A rod antenna hangs from the right wing of our survey drone, where the plywood skin is only 1 mm thick. This part must keep the rod's leverage out of that skin.

Use the point where the rod's axis meets the skin's outer face as datum. The rod reaches 158 mm down and weighs 14 g. Its socket has a round body, 12 mm across, from 1 to 7 mm above the datum. The front face of the spar web, 3 mm plywood, stands about 9 mm behind the axis.

Drag is about 0.8 N at top speed. A knock of 10 N at the rod's tip, while the wing is carried, is the worst load. The part stays inside the closed wing, between −25 and +45 °C and warmer in the sun. Make 40 a year.

A 10 N knock at 158 mm gives 1.6 N m. The spar web is the nearest stiff piece, so the pad is an angle bonded to both web and skin.

Its foot is 30 mm along the span, reaches 30 mm forward and is about 4 mm thick. A 3 mm upright stands against the web to about 17 mm above the skin. If the web's glue took the whole moment, its peak stress would be 1,600 / (30 x 17²/6) = 1.1 MPa, which is modest for epoxy on plywood.

A 12.4 mm hole through the foot takes the socket's body with 0.2 mm of glue all round. The underside follows the curved skin, so the glue line stays thin.

That curve and the small number point to PA12 powder printing. The pad is left unpainted for bonding.

The model, in CadQuery:

```python
"""Antenna pad, in the right wing's place: the origin is the trailing edge at the wing's root, X points inboard, Y aft, Z up.
The brief's datum, where the rod's axis meets the skin's outer face, lies at (-803, -151, -5). The pad is built for a left wing, then mirrored."""

import cadquery as cq

GLUE = 0.1
BOND = 0.2
WING_FOIL = (0.12, 0.04, 1.05)
ROOT_CHORD, TIP_CHORD, PANEL = 313, 192, 1325
SKIN_T = 1
RIB_T = 3
SPAR_AT = 0.415
ROD_X = 803
ROD_Y = -151
SMA_FLANGE = 12
X = cq.Vector(1, 0, 0)
Z = cq.Vector(0, 0, 1)


def curve(points):
    return cq.Edge.makeSpline(points, parameters=list(range(len(points))))


def foil(t, chord, shape, inset=0):
    """A point of a NACA four-digit section whose trailing edge is the origin; t runs from -1 (lower edge) over 0 (nose) to 1."""
    if inset:
        along = (foil(t + 1e-4, chord, shape) - foil(t - 1e-4, chord, shape)).normalized()
        return foil(t, chord, shape) + along.cross(X) * inset
    thick, camber, edge = shape
    u = t * t
    half = 5 * thick * chord * (0.2969 * abs(t) - 0.126 * u - 0.3516 * u ** 2 + 0.2843 * u ** 3 - 0.1036 * u ** 4) + edge * u
    line = camber * chord * ((0.8 * u - u * u) / 0.16 if u < 0.4 else (0.2 + 0.8 * u - u * u) / 0.36)
    return cq.Vector(0, (u - 1) * chord, line + (half if t > 0 else -half))


def section(chord, shape, inset, start, end, steps=12):
    """The closed outline between two parts of the chord."""
    ts = [start ** 0.5 + (end ** 0.5 - start ** 0.5) * k / steps for k in range(steps + 1)]
    upper = [foil(t, chord, shape, inset) for t in ts]
    lower = [foil(-t, chord, shape, inset) for t in reversed(ts)]
    return cq.Wire.assembleEdges([
        curve(lower),
        cq.Edge.makeLine(lower[-1], upper[0]),
        curve(upper),
        cq.Edge.makeLine(upper[-1], lower[0]),
    ])


def wing_chord(x):
    return ROOT_CHORD + (TIP_CHORD - ROOT_CHORD) * x / PANEL


def wing_point(x, part, side=1):
    return foil(side * part ** 0.5, wing_chord(x), WING_FOIL) + X * x


def wing_body(x0, x1, inset, start, end):
    outlines = [
        section(wing_chord(x), WING_FOIL, inset, start, end).moved(cq.Location(cq.Vector(x, 0, 0)))
        for x in (x0, x1)
    ]
    return cq.Solid.makeLoft(outlines, True)


def on_wing(part, side, x=0):
    """A place on the wing's skin: Z out of it, Y toward the tip."""
    span = wing_point(PANEL, part, side) - wing_point(0, part, side)
    normal = span.cross(wing_point(0, part + 0.001, side) - wing_point(0, part - 0.001, side)) * side
    return cq.Plane(origin=wing_point(x, part, side), xDir=span.cross(normal), normal=normal)


SPAR_LINE = wing_point(PANEL, SPAR_AT) - wing_point(0, SPAR_AT)
SPAR = cq.Plane(origin=(0, wing_point(0, SPAR_AT).y, 0), xDir=SPAR_LINE.cross(Z), normal=Z)  # X toward the nose, Y toward the tip
ROD = on_wing(1 + ROD_Y / wing_chord(ROD_X), -1, ROD_X)
LINING = SKIN_T + GLUE  # how far ribs and spars lie inside the outer surface

nose_of_web = RIB_T / 2 + GLUE
base = cq.Workplane(SPAR).workplane(offset=-20).moveTo(nose_of_web, ROD_X - 12)
pad = (
    base.rect(30, 30, centered=False).extrude(ROD.origin.z + 5 + 20)
    .union(base.rect(3, 30, centered=False).extrude(ROD.origin.z + 18 + 20))
    .intersect(cq.Workplane(obj=wing_body(ROD_X - 30, ROD_X + 30, LINING, 0.15, 0.6)))
    .cut(cq.Workplane(ROD).workplane(offset=-10).circle(SMA_FLANGE / 2 + BOND).extrude(11))
)

result = pad.mirror("YZ")
```
